This is the first of four lower plates in a progressive die that cuts 0.8 mm steel strip, under oil and 330 kN a stroke; we need ten a year. It has at most 522 x 530 mm on a hard backing, and regrinding lowers its face up to 3 mm. In mm from its centre (x along the strip), it seats buttons with 5 mm high collars, of 16 (x -41, y ±187) and 24 (x 0, 36, 72, 145, y ±160), 25 mm guide bushes (±216, ±227), and inserts with 5 mm heels, 22 x 232 (86, 0) and 20 x 68 (143, 0); guides sprung lifters of 16 (x -246, -216, -16, 54, 127, 194, y ±200), 12 (x 104, 249, y ±187) and 50 x 20 (-196, ±72; -111, 0; -111, ±145; 157, ±75); and meets 12 mm dowels at (-166, -220) and (166, 220) and, under the backing, M10 threads at (0, ±232), (±243, ±232), (-66, 0) and (115, 0).

Many pieces of tooling must stand true to each other in this plate, and its face must survive regrinding. It is D2, 521 x 500 x 25 mm, milled and drilled soft, then hardened, ground and wire eroded, because lifters slide in it at every stroke.

The cutting edges are in the buttons and inserts, so a chip does not cost the plate. Their seats are recessed 5.1 mm from below, which takes the 5 mm collars and heels. The lifters' holes have no recess, so a lifter's collar can stop against the underside.

One dowel enters a 12.03 mm hole, the other a slot 12.03 mm wide and 14 mm long that points at the first. The slot stops rotation but allows for an error in spacing.

Eight M10 screws hold the plate down. Their counterbores are 14 mm deep, so the 10 mm heads are still covered after 3 mm of regrinding. Four M8 threads serve for lifting.

The two marks for a new strip's end are milled 3.5 mm deep before the plate is hardened, so 0.5 mm is left after 3 mm of regrinding. Marks only 0.5 mm deep would be gone long before the regrinding is used up.

CAD program (CadQuery, mm):

```python
"""Die plate 1."""

from math import atan2, degrees
import cadquery as cq

STRIP_W = 390
STRIP_PLAY = 2
PITCH = 145
LINE = [PITCH * k for k in range(-4, -1)]  # where one panel meets the next
STATION = [x - 68 for x in LINE]
LAND = 3
PLAY = 0.03
SEAMS, SEAM_GAP, PLATE_W, EDGE = (-800, -278), 1, 500, 1
DIE_T = 25
SCREW_CLEAR = 11
DIE_SINK = (18, 11 + LAND)  # the heads stay under the face through all regrinds
DOWEL_D = 12
DOWEL_SLOT = (DOWEL_D + 2, DOWEL_D + PLAY)  # a section's second dowel only keeps it from turning
COLLAR, COLLAR_H, COLLAR_FLOAT = 3, 5, 0.1  # larger than the body by, high, and below the plate's back by
PIN_INSET = 45
PIN_Y = 227
INNER_BUSH_D = 25
LIFTER_D = 16
LIFTER_NECK = 8
PILOT_LIFTER_D = 12
BUTTON_D = 16
BOSS_D = 24
KNOCK_D = 6
BLOCK_L = 50
BLOCK_W = 20
CORNER = 3.5
INSERT_WALL, HEEL, HEEL_W = 6, 2, 8


def rows(xs, *ys):
    """Places at each x, at each y on both sides of the strip's centre line."""
    return [(x, side * y) for x in xs for y in ys for side in ((-1, 1) if y else (1,))]


def inset(by):
    """The x of places so far in from both ends of the section."""
    return [SEAMS[0] + by, SEAMS[1] - by]


MID = sum(SEAMS) / 2
LENGTH = SEAMS[1] - SEAMS[0] - SEAM_GAP
SCREW_INSET, DOWEL_INSET, DOWEL_Y, PILOT_Y, BOSS_Y, BOSS_STEP = 18, 95, 220, 187, 160, 36
SCREW_Y = PLATE_W / 2 - SCREW_INSET
PINS = rows(inset(PIN_INSET), PIN_Y)
SCREWS = rows(inset(SCREW_INSET) + [MID], SCREW_Y) + rows((-605, -424), 0)
DOWELS = list(zip(inset(DOWEL_INSET), (-DOWEL_Y, DOWEL_Y)))
LIFTER_Y = (STRIP_W + STRIP_PLAY + LIFTER_NECK) / 2
LIFTERS = rows((-785, -755, -555, -485, -412, -345), LIFTER_Y)
PILOTS = rows(LINE[1:], PILOT_Y)
BLOCKS = rows([-735], 72) + rows([-650], 0, 145) + rows([-382], 75)
BOSSES = rows([STATION[1] + u for u in (-BOSS_STEP, 0, BOSS_STEP)], BOSS_Y)
PILOT_HOLES, BOSS_HOLES = rows(LINE[:1], PILOT_Y), rows([STATION[2] - BOSS_STEP], BOSS_Y)
START_MARKS, MARK_DEPTH, MARK_R = rows([LINE[0] + 12], 222), 0.5 + LAND, 1.2  # a new strip's end, for whole cuts at each hit; they outlast all regrinds
KNOCK_INSET = 70
KNOCK_Y = 238
JACK_D = 8
FACE_JACKS = rows(inset(KNOCK_INSET), KNOCK_Y)
DIE_SPOTS = rows((-608, -590), 140) + rows([-428], 85) + rows([-655], 228)  # small through holes in the die plates
INSERTS = {
    "Long slot die": (10, 220, STATION[1] + 50),
    "Short slot die": (8, 56, STATION[2] - 38),
}
INSERT_WINDOWS = [(length + 2 * INSERT_WALL, width + 2 * INSERT_WALL, x) for length, width, x in INSERTS.values()]
HEELS = [p for _, width, x in INSERT_WINDOWS for p in rows([x], width / 2 - HEEL)]
DIE_SEATS = [(BOSSES + BOSS_HOLES, BOSS_D), (PILOT_HOLES, BUTTON_D), (PINS, INNER_BUSH_D)]
DIE_BORES = DIE_SEATS + [(LIFTERS, LIFTER_D), (PILOTS, PILOT_LIFTER_D), (DOWELS[:1], DOWEL_D + PLAY)]
DIE_COLLARS = DIE_SEATS + [(HEELS, HEEL_W)]
RELIEF_DEPTH = 4
DIE_RELIEFS = rows([-508], 182)

# Places are given along the strip; the plate is centred on its section's middle
FACE = cq.Workplane("XY", origin=(-MID, 0, DIE_T))
BACK = cq.Workplane("XY", origin=(-MID, 0, 0))


def pockets(length, width, places, depth, radius=CORNER):
    """Round-cornered pockets, from the face downward."""
    return (
        cq.Workplane("XY", origin=(-MID, 0, DIE_T))
        .pushPoints(places)
        .rect(length, width)
        .extrude(-depth)
        .edges("|Z")
        .fillet(radius)
    )


def seat(d):
    """Diameter and depth of the counterbore for a collar."""
    return d + COLLAR + 1, COLLAR_H + COLLAR_FLOAT


plate = (
    cq.Workplane("XY")
    .box(LENGTH, PLATE_W, DIE_T, centered=(True, True, False))
    .faces("|Z")
    .edges()
    .chamfer(EDGE)
)

# Windows, reliefs and marks
for length, width, x in INSERT_WINDOWS:
    plate = plate.cut(pockets(length, width, [(x, 0)], DIE_T))
plate = plate.cut(pockets(BLOCK_L, BLOCK_W, BLOCKS, DIE_T))
plate = plate.cut(pockets(110, 8, DIE_RELIEFS, RELIEF_DEPTH))
plate = plate.cut(pockets(3, 44, START_MARKS, MARK_DEPTH, MARK_R))

# The dowel slot lies along the line between the two dowels
(x0, y0), (x1, y1) = DOWELS
dowel_slot = (
    cq.Workplane("XY", origin=(x1 - MID, y1, 0))
    .transformed(rotate=(0, 0, degrees(atan2(y1 - y0, x1 - x0))))
    .rect(*DOWEL_SLOT)
    .extrude(DIE_T)
    .edges("|Z")
    .fillet(CORNER)
)
plate = plate.cut(dowel_slot)

# Bores, screws and collars
for places, d in DIE_BORES + [(FACE_JACKS, JACK_D), (DIE_SPOTS, KNOCK_D)]:
    plate = plate.copyWorkplane(FACE).pushPoints(places).hole(d)
plate = plate.copyWorkplane(FACE).pushPoints(SCREWS).cboreHole(SCREW_CLEAR, *DIE_SINK)
for places, d in DIE_COLLARS:
    seat_d, seat_depth = seat(d)
    plate = plate.cut(BACK.pushPoints(places).circle(seat_d / 2).extrude(seat_depth, combine=False))

result = plate
```
